This part closes a pool cleaner's steering gear from above. Datum: the middle of the wheel axis, x to the left, y rearward, z up, in mm.

- A slide 19.4 wide, centred at x 104, moves along y near y −75. Its top is at z 9, and it must not lift.
- Two springs, 9 across, lie ahead of it at x 99 and 109, z 0. They must stay down.
- A 6 mm gear shaft lies along x at y −24, z 0, from x 34.8 to 94.8. Its two cradles, 2.5 thick, begin at x 35.5 and 91.6. Each is open upward, and 4 too long toward the front. Hold the shaft back, down and endwise.
- The gears can push its outer end up with 51 N and forward with 36.
- The chassis offers bosses for 3.5 mm thread-forming screws, with heads 6.6 across. Their tops are at z 3, at (84, −88), (88.3, −40) and (46, −54).
- Clear the gears on this shaft, 37.4 across from x 38.5 to 81.2 and 14.6 across from there to 91.1, which can drift 0.5 toward either cradle, and a cam at x 100 to 108, behind y −40.
- 30,000 a year.

One moulding can do all of this, because everything is reached from above. It is a 2.5 mm plate at z 14 with features hanging from it. ABS will do, as nothing turns against it. The first gear comes nearest: it can drift 0.5, from x 38.5 to the cradle's face at x 38. So the plate's inner arm ends at x 37.9, and the wall under it stays within that edge. An arm that ended at x 38.2 would rub on the gear once it had drifted 0.3.

Two rails end 0.2 above the slide, and a cross wall ends 0.4 above the springs. At each cradle a finger fills the 4 mm entry, and its hollow fits over the shaft, so it blocks the way both forward and up. Stops at the shaft's ends leave 0.2 each.

The outer end takes the 51 N, so the arm over it is screwed to the boss only 16 mm ahead of the shaft. Where the arm leaves that screw, about 10 mm from the shaft, it bends by 0.5 N m. A wall 2.1 thick and 11 deep under the arm takes this at 12 MPa. Ribs 7 high stiffen the plate from above. The screw heads sit in deep wells, close to the bosses.

The part in CadQuery (millimetres):

```python
"""Slide cap."""

import math
import cadquery as cq

WALL = 2.5
DRAFT = 0.6
CLEAR_D = 3.8
WELL_D = 7.4
DECK_Z = 3
SHAFT_D = 6
WHEEL_M = 1.5
PINION_TEETH = 11
RING_TEETH = 111
STEP_M = 1
STEP_PINION = 12
STEP_WHEEL = 36
DRIVE_Y = -WHEEL_M * (RING_TEETH - PINION_TEETH) / 2
LAY_Y = -STEP_M * (STEP_PINION + STEP_WHEEL) / 2
LAY_PIN_X = 34.8
LAY_PIN_L = 60
LAY_CRADLE_XS, LAY_CRADLE_Y, LAY_ENTRY = (35.5, 91.6), (-35, -14), 4
CAP_PLATE_Z = 14
SLIDE_CAP_SCREWS, CAP_RIB_H = [(84, -88), (88.3, -40), (46, -54)], 7  # the second beside the lay shaft's outer cradle
CAM_X = 104
SLIDE_X = 9.7
SLIDE_HALF = 9
SLIDE_GAP = 0.2
STEERING_SPRING_D = 9
SIDES = (-1, 1)


def tan(angle):
    return math.tan(math.radians(angle))


def level(z):
    return cq.Workplane("XY", origin=(0, 0, z))


def across(x):
    """The plane at x, with coordinates y and z."""
    return cq.Workplane("YZ", origin=(x, 0, 0))


def rectangle(u0, u1, v0, v1):
    return [(u0, v0), (u1, v0), (u1, v1), (u0, v1)]


def outline(corners, plane, inset=0):
    """A wire through corners (u, v) or (u, v, fillet radius), offset inward by inset."""
    points = [cq.Vector(*corner[:2]) for corner in corners]
    hand = math.copysign(1, sum(a.cross(b).z for a, b in zip(points, points[1:] + points[:1])))
    runs = []
    for before, point, after, corner in zip(points[-1:] + points, points, points[1:] + points[:1], corners):
        into, out = (point - before).normalized(), (after - point).normalized()
        point = point + cq.Vector(0, 0, hand).cross(into + out) * (inset / (1 + into.dot(out)))
        if len(corner) < 3:
            runs.append([point])
            continue
        radius = max(corner[2] - math.copysign(1, hand * into.cross(out).z) * inset, 0.3)
        half = into.getAngle(out) / 2
        reach = radius * math.tan(half)
        runs.append([point - into * reach, point + (out - into).normalized() * (radius * (1 / math.cos(half) - 1)), point + out * reach])
    path = plane.moveTo(runs[0][0].x, runs[0][0].y)
    for run, following in zip(runs, runs[1:] + runs[:1]):
        if len(run) == 3:
            path = path.threePointArc(run[1], run[2])
        path = path.lineTo(following[0].x, following[0].y)
    return path.wire().val()


def drafted(corners, plane, height, draft=DRAFT):
    """An outline extruded by height; it narrows on the way by draft, or widens if that is negative."""
    start = outline(corners, plane)
    end = outline(corners, plane.workplane(offset=height), abs(height) * tan(draft))
    return cq.Solid.makeLoft([start, end], True)


def post(at, start, end, diameter, draft=DRAFT):
    """A round post along z, of that diameter at start, narrowing toward end by draft."""
    height = end - start
    return cq.Solid.makeCone(diameter / 2, diameter / 2 - height * tan(draft), height, cq.Vector(*at, start))


def upright(x0, x1, y0, y1, top, bottom):
    """A rib or pad of these sizes at its free edge, widening toward its root."""
    return drafted(rectangle(x0, x1, y0, y1), level(top), bottom - top, -DRAFT)


def cradle(x0, x1, y, radius, z=0, top=12):
    """The cutter of a round-bottomed notch that is open upward."""
    lean = 3
    foot, flare = z - radius, radius * tan(45 - lean / 2)
    wide = flare + (top - foot) * tan(lean)
    return drafted(
        [(y - wide, top), (y - flare, foot, radius - 0.02), (y + flare, foot, radius - 0.02), (y + wide, top)],
        across(x0), x1 - x0, 0,
    )


def screw_wells(places):
    """Tubes that reach from a retaining plate down to the chassis' bosses, and their bores."""
    tubes = [post(at, DECK_Z, CAP_PLATE_Z + 1, WELL_D + 3.6, -1) for at in places]
    bores = [post(at, DECK_Z + WALL, CAP_PLATE_Z + WALL + 1, WELL_D, -1) for at in places]
    bores += [post(at, DECK_Z, DECK_Z + WALL, CLEAR_D, -1) for at in places]
    return tubes, bores


def hanging(x0, y0, y1, bottom=DECK_Z, thickness=2.1):
    return upright(x0, x0 + thickness, y0, y1, bottom, CAP_PLATE_Z + 1)


def lay_wedge(x):
    """The finger that fills the entry of the cradle at x; its hollow takes the lay shaft's push, forward and up."""
    radius = SHAFT_D / 2 + 0.05
    finger = upright(x + 0.35, x + 2.15, LAY_Y - radius - LAY_ENTRY + 0.3, LAY_Y, -1, DECK_Z + 1)
    return finger.cut(cradle(x, x + WALL, LAY_Y, radius).mirror("XY"))


def make_slide_cap():
    """It roofs the slide's channel, keeps the springs down, and wedges the lay shaft into mesh between two end stops.

    Each fall of the cam drives the gears from behind and lifts the shaft's outer end, so that arm has a screw and a rib of its own.
    """
    (nose_x, _), (ear_x, ear_y), (_, bridge_y), edge = *SLIDE_CAP_SCREWS, 6.2
    left, right, front, rear = nose_x - 6.5, CAM_X + SLIDE_X, DRIVE_Y - 17, bridge_y + 6.5
    (inner_x, outer_x), end, rail_z, bridge = LAY_CRADLE_XS, LAY_CRADLE_Y[1], SLIDE_HALF + SLIDE_GAP, rear - 16
    roof = [(left, bridge, 2), (left, front - 2.3, 5), (left + 12, front - 2.3, 3), (left + 17, front, 3), (right, front), (right, rear, 2)]
    # The inner arm and its wall end short of the cradle's face, so that the first gear can't rub on them
    arms = [
        (outer_x + 6.5, rear, 3), (outer_x + 6.5, end, 2), (outer_x - 0.6, end, 1),
        (outer_x - 0.6, ear_y + edge, 1), (ear_x - edge, ear_y + edge, 5), (ear_x - edge, rear + 3, 2),
        (inner_x + WALL - 0.1, rear + 3, 2), (inner_x + WALL - 0.1, end), (inner_x - 3.5, end, 2), (inner_x - 3.5, bridge, 3),
    ]
    plan, top = roof + arms, CAP_PLATE_Z + WALL
    tubes, bores = screw_wells(SLIDE_CAP_SCREWS)
    ribs = [(left + 1, right - 1, DRIVE_Y - 6), (inner_x, right - 1, bridge + 1.5)]
    stops = [(LAY_PIN_X - 2.2, inner_x + 1), (outer_x + 1, LAY_PIN_X + LAY_PIN_L + 2.2)]
    features = [
        *[upright(x0, x1, y, y + 2, top + CAP_RIB_H, top - 1) for x0, x1, y in ribs],
        upright(outer_x + 2, outer_x + 4, bridge + 2.5, ear_y + edge, top + CAP_RIB_H, top - 1),
        *[hanging(CAM_X + side * (SLIDE_X - 1.5) - 1.05, front + 1, rear - 1, rail_z) for side in SIDES],
        upright(CAM_X - SLIDE_X + 1, right - 1, front + 0.5, front + 2.5, STEERING_SPRING_D / 2 + 0.4, CAP_PLATE_Z + 1),
        hanging(inner_x + 0.1, rear - 4, end - 1),
        hanging(outer_x + 0.2, rear + 2, end - 1),
        *tubes,
        *[lay_wedge(x) for x in LAY_CRADLE_XS],
        *[upright(x0, x1, LAY_Y - 2, LAY_Y + 2, DECK_Z + 0.5, CAP_PLATE_Z + 1) for x0, x1 in stops],
        *[upright(x, x + 1.9, LAY_Y - 1.9, LAY_Y + 1.9, -2, DECK_Z + 1) for x in (LAY_PIN_X - 2.1, LAY_PIN_X + LAY_PIN_L + 0.2)],
    ]
    cap = cq.Workplane(obj=drafted(plan, level(CAP_PLATE_Z), WALL, 1))
    for feature in features:
        cap = cap.union(feature)
    for bore in bores:
        cap = cap.cut(bore)
    return cap


result = make_slide_cap()
```
